A robot picks up flat panels with vacuum cups. This piece hangs under its wrist and carries the cup holders.

Datum: the centre of its top face, x along it.

- A round hub, 92 mm across, bolts on top: pilot 38 mm across and 4 mm high, four M6 threads on a 50 mm circle at 45°.
- Cup holders go on both long sides, each with two M6 screws, 29 and 79 mm below the top.
- Eight stations a side, 73.5 mm apart, centred.
- End plates may be added: four M4 at each end, 103 mm apart across and 86 mm in height, the upper pair 6 mm below the top.
- Panel and cups weigh up to 14 kg; the piece itself at most 4.5 kg.
- Handled with bare hands when cups are moved.
- 300 a year.

Two upright sides for the cups and a flat top for the hub make a channel, open below so that screws and hoses can be reached. I make it 680 x 114 x 98 mm.

The load is slight: 69 N at each outer station gives 69 x 0.257 = 18 N m at the middle. So the threads set the walls, not the stress. The 11 mm sides give an M6 nearly two diameters of thread, and the 15 mm top carries the hub's screws.

Mass is the real limit. Nine 60 mm holes in each side, six in the top and an open notch at each end bring it to 3.7 kg. The side holes lie half a pitch from the cup stations.

Milling from 6061-T6 bar needs no tooling and puts every face and thread true to the pilot. The channel comes after all but the end threads, so the bar is still stiff for the other cuts. The cost is chips: the bar weighs 20.5 kg. Edges are broken by 0.3 mm for the hands; this is milled, but not drawn in the model.

The model, in FreeCAD:

```python
"""Beam. The origin lies 256 mm above the centre of its top face; x runs along it, and z up."""

import math
import FreeCAD as App
import Part
from FreeCAD import Vector

EX, EY, EZ = Vector(1, 0, 0), Vector(0, 1, 0), Vector(0, 0, 1)


def polar(r, angle, u=0, v=0):
    return (u + r * math.cos(math.radians(angle)), v + r * math.sin(math.radians(angle)))


def circle_of(pcd, count, start=0, u=0, v=0):
    return [polar(pcd / 2, start + 360 * k / count, u, v) for k in range(count)]


def grid(us, vs):
    return [(u, v) for u in us for v in vs]


def tap_drill(d, pitch):
    return round(d - pitch + 0.01, 1)


BEAM_TOP = -256
BEAM_PILOT = 38
BEAM_L, BEAM_W, BEAM_H, BEAM_WEB, BEAM_CHEEK, BEAM_NOTCH = 680, 114, 98, 15, 11, 264  # a channel, open below
BEAM_HOLE, BEAM_PITCH, BEAM_NOTCH_R = 60, 73.5, 11
BEAM_MID, BEAM_UNDER, WEB_UNDER, CHEEK_IN = BEAM_TOP - BEAM_H / 2, BEAM_TOP - BEAM_H, BEAM_TOP - BEAM_WEB, BEAM_W / 2 - BEAM_CHEEK
BEAM_ROW = BEAM_MID - 5
BEAM_BOLTS = circle_of(50, 4, 45)
CUP_THREADS = grid([(k - 3.5) * BEAM_PITCH for k in range(8)], (BEAM_ROW - 25, BEAM_ROW + 25))
END_THREADS = grid((-CHEEK_IN - BEAM_CHEEK / 2, CHEEK_IN + BEAM_CHEEK / 2), (BEAM_TOP - 6, BEAM_UNDER + 6))


def web_hole(d, x, y):
    """A hole down through the web."""
    return Part.makeCylinder(d / 2, BEAM_WEB + 2, Vector(x, y, WEB_UNDER - 1), EZ)


def cheek_hole(d, x, z):
    """A hole across both cheeks."""
    return Part.makeCylinder(d / 2, BEAM_W + 2, Vector(x, -BEAM_W / 2 - 1, z), EY)


def hole_solid(mouth, inward, d, depth, pitch, point=140):
    """One blind hole as the drill and tap leave it."""
    core, end = tap_drill(d, pitch) / 2, depth + 2 * pitch
    tip = core * math.tan(math.radians(90 - point / 2))
    start = mouth - inward
    return [
        Part.makeCylinder(d / 2, depth + 1, start, inward),
        Part.makeCylinder(core, end + 1, start, inward).fuse(Part.makeCone(core, 0, tip, mouth + inward * end, inward)),
    ]


beam = Part.makeBox(BEAM_L, BEAM_W, BEAM_H, Vector(-BEAM_L / 2, -BEAM_W / 2, BEAM_UNDER))

# channel
channel = Part.makeBox(BEAM_L + 30, 2 * CHEEK_IN, BEAM_H - BEAM_WEB + 1, Vector(-BEAM_L / 2 - 15, -CHEEK_IN, BEAM_UNDER - 1))
beam = beam.cut(channel)

# end notches
notch = Part.makeBox(BEAM_L / 2 + 15 - BEAM_NOTCH, 2 * CHEEK_IN, BEAM_WEB + 2, Vector(BEAM_NOTCH, -CHEEK_IN, WEB_UNDER - 1))
notch = notch.makeFillet(BEAM_NOTCH_R, [e for e in notch.Edges if abs(e.Curve.Direction.z) > 0.9])
beam = beam.cut([notch, notch.mirror(Vector(0, 0, 0), EX)])

# lightening holes
cuts = [web_hole(BEAM_HOLE, k * BEAM_PITCH, 0) for k in (-3, -2, -1, 1, 2, 3)]
cuts += [cheek_hole(BEAM_HOLE, k * BEAM_PITCH, BEAM_ROW) for k in range(-4, 5)]

# holes for M6
cuts += [web_hole(6.6, x, y) for x, y in BEAM_BOLTS]

# threads for cup holders
cuts += [cheek_hole(6, x, z) for x, z in CUP_THREADS]

# threads for end plates
for way in (-1, 1):
    for y, z in END_THREADS:
        cuts += hole_solid(Vector(way * BEAM_L / 2, y, z), EX * -way, 4, 10, 0.7)
beam = beam.cut(cuts)

# seat of the hub, with its lead-in chamfer of 0.5
beam = beam.cut(web_hole(BEAM_PILOT, 0, 0))
beam = beam.cut(Part.makeCone(BEAM_PILOT / 2 - 1, BEAM_PILOT / 2 + 1, 2, Vector(0, 0, BEAM_TOP - 1.5)))

result = beam.removeSplitter()
Part.show(result)
```
